Each side of a toy robot carries one AA cell (14.5 across, 49.2 to 50.5 long) under its body. Datum: the cell's middle, z 0 at the body's underside, x outward. The cell's axis is at z −7.3.

- Body bosses: 4.2 across, 3.2 long, at (−12.05, ±23.8), for 2 mm tapping screws.
- Contacts: brass strips 6 wide and 0.25 thick, hooked over each end from above, inner leg down to z −11.3. A spring at +y presses with 2 to 4 N.
- A reversed cell must not touch the plus contact at −y.
- Cover below: hangs on its outer side at y ±14 by windows 4.6 wide whose upper edges lie at z −10.3. It closes with an M2 screw at (−11.05, 0) in a loose nut, 4 across flats and 1.6 thick. A peg from the body, 4.1 across at its root, ends at z −9.6 above the nut.
- Room: |y| 28.4; gear case at x −14.3 for |y| under 20.6, with lugs that reach x −9.0 between |y| 4.3 and 9.7, and legs and stirrups that reach x −10.1 between |y| 11.8 and 19.
- Children change cells by hand. Falls of 750 mm.
- 100,000 a year.

The cell goes in from below and the contacts from above, so the holder is a frame open both ways, moulded in ABS. The bay is 14.7 mm wide and 53.4 mm long, room for the longest cell plus contacts and spring. The long sides stop at z −9.3, so fingers can grip the cell.

Polarity is settled by shape. At the plus end two ribs stand 6.2 mm apart and about half a millimetre proud of the contact. A cell's nub passes between them, but its flat minus end rests on them and touches nothing. A ramp below lifts the nub over the contact's edge as the cell goes in.

Cups at (−12.05, ±23.8) fit over the body's bosses, with 0.125 mm of play a side. The body's peg has about 0.08 mm a side in the nut's pocket, so bosses and peg together locate the holder and the screws only clamp. The nut drops into a hexagonal pocket with its seat at z −11.3, and the body's peg then keeps it there. Two hooks, 4 mm wide, carry the cover's outer side. Saddles in the end walls seat the contacts flush.

The part in CadQuery (millimetres):

```python
"""Cell holder, built about the cell's middle in plan.

Heights are measured from the robot's wheel axle: the brief's z 0, the body's underside, is FLOOR.
CELL_X, HANGER_X and LID_SCREW_X are measured from the robot's middle.
"""

import math
import cadquery as cq

DRAFT, LEAST_DRAFT = 0.7, 0.55  # degrees
PLAY = 0.1  # a side, between pieces at rest
LEAD_IN = 0.3
CLEAR_D = 2.3
BOSS_D = 4.2
FLOOR = 24.3
HANGER_X, HANGER_LOW, LUG_LOW = 14.15, 21.1, 19.3  # the screws that go up into the body
CELL_X = 26.2
CELL_Z = 17
BAY_W, BAY_Y = 14.7, 26.7
HOLDER_W, HOLDER_Y, HOLDER_LOW, HOLDER_R = 17.2, 28.3, 9.6, 4.2
HOLDER_SCREW_Y = 23.8
LID_HOOK_Y, LID_HOOK_W, LID_HOOK_Z = 14, 4, 14
LID_SCREW_X = 15.15
NUT_FLATS = 4
NUT_SEAT = 13
NUT_BOSS_W = 6.3
NUT_BOSS_L = 7
PLUS_GUARD = 0.5
PLUS_RIB_W = 1.3
CONTACT_T = 0.25
CONTACT_W = 6
CONTACT_R = 0.5
CONTACT_LOW = 13
CONTACT_Y = BAY_Y - CONTACT_T
SIDES = (-1, 1)


def tan(degrees):
    return math.tan(math.radians(degrees))


def block(x0, x1, y0, y1, start, end, radius=0, draft=LEAST_DRAFT):
    """A rectangle extruded from level start to level end, narrowing on its way."""
    sketch = cq.Sketch().rect(abs(x1 - x0), abs(y1 - y0))
    if radius:
        sketch = sketch.vertices().fillet(radius)
    return (
        cq.Workplane("XY", origin=((x0 + x1) / 2, (y0 + y1) / 2, start))
        .placeSketch(sketch)
        .extrude(end - start, taper=draft)
    )


def across(points, half):
    """A polygon in y and z, extruded to half on both sides of the middle."""
    return cq.Workplane("YZ", origin=(-half, 0, 0)).polyline(points).close().extrude(2 * half)


def pegs(places, diameter, start, end, draft=DRAFT):
    """Round bosses or holes from level start to level end, narrowing on their way."""
    return (
        cq.Workplane("XY", origin=(0, 0, start))
        .pushPoints(places)
        .circle(diameter / 2)
        .extrude(end - start, taper=draft)
    )


def plus_recess():
    """The room of the plus contact, between its two ribs and above its ramp."""
    half, foot = CONTACT_W / 2 + PLAY, CONTACT_LOW - PLAY
    lean = (FLOOR - foot) * tan(LEAST_DRAFT)
    return block(-half - lean, half + lean, -BAY_Y - lean, 2 - BAY_Y, FLOOR, foot)


def hook_flute(y):
    """The shallow flute in the holder's side above one of its hooks."""
    x, lean = HOLDER_W / 2 - 0.12, (FLOOR - LID_HOOK_Z) * tan(LEAST_DRAFT)
    return block(x - lean, x + 2, y - LID_HOOK_W / 2 - lean, y + LID_HOOK_W / 2 + lean, FLOOR, LID_HOOK_Z)


x, nut = HOLDER_W / 2, LID_SCREW_X - CELL_X
cups = [(HANGER_X - CELL_X, side * HOLDER_SCREW_Y) for side in SIDES]
spread = (FLOOR - HOLDER_LOW) * tan(LEAST_DRAFT)
mouth, wall, rib = -BAY_Y - spread, -BAY_Y - 0.5, CONTACT_W / 2 + PLAY

ribs = cq.Workplane("XY")
for side in SIDES:
    ribs = ribs.add(
        block(side * (rib - spread), side * (rib + PLUS_RIB_W), wall, PLUS_GUARD + PLAY - CONTACT_Y, FLOOR, HOLDER_LOW)
    )
slope = [
    (wall, HOLDER_LOW),
    (mouth, HOLDER_LOW),
    (2 * (PLUS_GUARD - CONTACT_Y) - mouth, 2 * CONTACT_LOW - HOLDER_LOW),
    (0, FLOOR),
    (wall, FLOOR),
]
ribs = ribs.combine().intersect(across(slope, x))

rounded = (
    cq.Workplane("XY", origin=(0, 0, HOLDER_LOW))
    .box(2 * x + 0.4, 2 * HOLDER_Y + 1, FLOOR - HOLDER_LOW, centered=(True, True, False))
    .edges("|Y and <Z")
    .fillet(HOLDER_R + 0.6)
)
holder = (
    block(-x, x, -HOLDER_Y, HOLDER_Y, FLOOR, HOLDER_LOW, radius=0.6)
    .intersect(rounded)
    .cut(block(-BAY_W / 2 - spread, BAY_W / 2 + spread, -BAY_Y - spread, BAY_Y + spread, HOLDER_LOW, FLOOR))
    # The sides end short, so that fingers reach the cell
    .cut(block(-x - 1, x + 1, -BAY_Y - 0.05, BAY_Y + 0.05, HOLDER_LOW, CELL_Z - 2))
)

# Cups that take the body's bosses
holder = holder.union(pegs(cups, BOSS_D + 2.7, FLOOR, LUG_LOW))
for u, v in cups:
    holder = holder.union(block(u, 0.6 - x, v - 2.4, v + 2.4, FLOOR, LUG_LOW, draft=DRAFT))
holder = holder.cut(pegs(cups, BOSS_D + 2.5 * PLAY, FLOOR, HANGER_LOW))
holder = holder.cut(pegs(cups, CLEAR_D, HANGER_LOW, LUG_LOW, draft=0))

# Pocket for the cover's nut, and two hooks for its far side
pocket = (
    cq.Workplane("XY", origin=(nut, 0, FLOOR))
    .transformed(rotate=(0, 0, 30))
    .polygon(6, (NUT_FLATS + 0.05 + 2 * (FLOOR - NUT_SEAT) * tan(LEAST_DRAFT)) / math.cos(math.pi / 6))
    .extrude(NUT_SEAT - FLOOR, taper=LEAST_DRAFT)
)
holder = (
    holder.union(
        block(
            nut - NUT_BOSS_W / 2, nut + NUT_BOSS_W / 2, -NUT_BOSS_L / 2, NUT_BOSS_L / 2, FLOOR, HOLDER_LOW, radius=1.5
        )
    )
    .cut(pocket)
    .cut(pegs([(nut, 0)], CLEAR_D, HOLDER_LOW, NUT_SEAT, draft=0))
    .cut(pegs([(nut, 0)], CLEAR_D + 2 * LEAD_IN, HOLDER_LOW, HOLDER_LOW + LEAD_IN, draft=45))
)
inner, low, tip = BAY_W / 2 + spread, LID_HOOK_Z - 1.1, x + 1.1
for y in (-LID_HOOK_Y, LID_HOOK_Y):
    hook = (
        cq.Workplane("XZ", origin=(0, y + LID_HOOK_W / 2, 0))
        .polyline(
            [
                (inner - 0.05, CELL_Z - 1.9),
                (inner, low),
                (tip - 0.5, low),
                (tip, low + 0.5),
                (tip, LID_HOOK_Z),
                (x - 0.11, LID_HOOK_Z),
                (x - 0.11, CELL_Z - 1.9),
            ]
        )
        .close()
        .extrude(LID_HOOK_W)
    )
    holder = holder.union(hook).cut(hook_flute(y))

# At the plus end a ramp lifts the cell's nub over the contact's edge, and two ribs keep a reversed cell off it
ramp = [
    (wall, HOLDER_LOW),
    (mouth, HOLDER_LOW),
    (PLAY - CONTACT_Y, CONTACT_LOW - PLAY),
    (wall, CONTACT_LOW - PLAY),
]
holder = holder.union(across(ramp, rib + 0.5)).union(ribs).cut(plus_recess())

# Saddles for the contacts
for side in SIDES:
    inner, outer, seat = side * (BAY_Y - 0.01), side * (HOLDER_Y + 0.01), FLOOR - CONTACT_T
    saddle = [
        (inner, FLOOR + 1),
        (inner, seat - CONTACT_R - 0.05),
        (inner + side * 0.55, seat),
        (outer - side * 0.55, seat),
        (outer, seat - CONTACT_R - 0.05),
        (outer, FLOOR + 1),
    ]
    holder = holder.cut(across(saddle, CONTACT_W / 2 + PLAY))

result = holder
```
